The ankle joints of a toy robot's feet end in open bores, some with a screw head at the bottom, and each needs a permanent cover that looks like part of the joint. From the ABS foot's outer face, the bore is 14 mm wide and straight for 2.6 mm inward before it narrows slightly; a raised ring round it is 23.5 mm inside at that face and stands 1.3 mm high. A child must not get the cover off, even with a 90 N pull, and 200,000 are needed a year.

Nothing will ever be serviced through this cover, so it can be cemented. ABS on an ABS foot takes solvent cement, and the piece is a simple two-plate moulding in black.

A stem 13.9 mm across and 3 mm long goes into the bore. The wetted side is π × 13.9 × 2.6 = 113 mm², so a 90 N pull puts 0.8 MPa on the joint. The stem is hollow, with a wall of about 1.4 mm, because a solid one would sink the face above it. Its end is chamfered to find the bore.

The head is 23 mm across, which leaves about 0.25 mm inside the ring. It is 1.7 mm high, so only 0.4 mm stands above the ring, and its edge is rounded: a fingernail finds little to lift. A shallow dish 9 mm wide and 0.5 mm deep in the middle makes it look like the end of an axle.

The part in CadQuery (millimetres):

```python
"""Ankle cap."""

import cadquery as cq

ANKLE_CAP_D = 23
ANKLE_CAP_STEM = 14


def round_cap(d, high, stem, deep, dish=0.0):
    """A cap with a stem that is cemented into a bore; large stems are hollow."""
    r, s = d / 2, stem / 2 - 0.05
    top = [(r, high), *([(dish + 0.6, high), (dish, high - 0.5), (0, high - 0.5)] if dish else [(0, high)])]
    below = [(0, 0), (s - 1.4, 0), (s - 1.3, -deep)] if stem > 6 else [(0, -deep)]
    return (
        cq.Workplane("XZ")
        .polyline([*below, (s - 0.3, -deep), (s, 0.4 - deep), (s, 0), (r, 0), *top])
        .close()
        .revolve(360, (0, 0), (0, 1))
        .faces(">Z")
        .edges(cq.selectors.RadiusNthSelector(-1))
        .fillet(min(high - 0.4, 1.6, 0.48 * high))
    )


result = round_cap(ANKLE_CAP_D, 1.7, ANKLE_CAP_STEM, 3, dish=4)
```
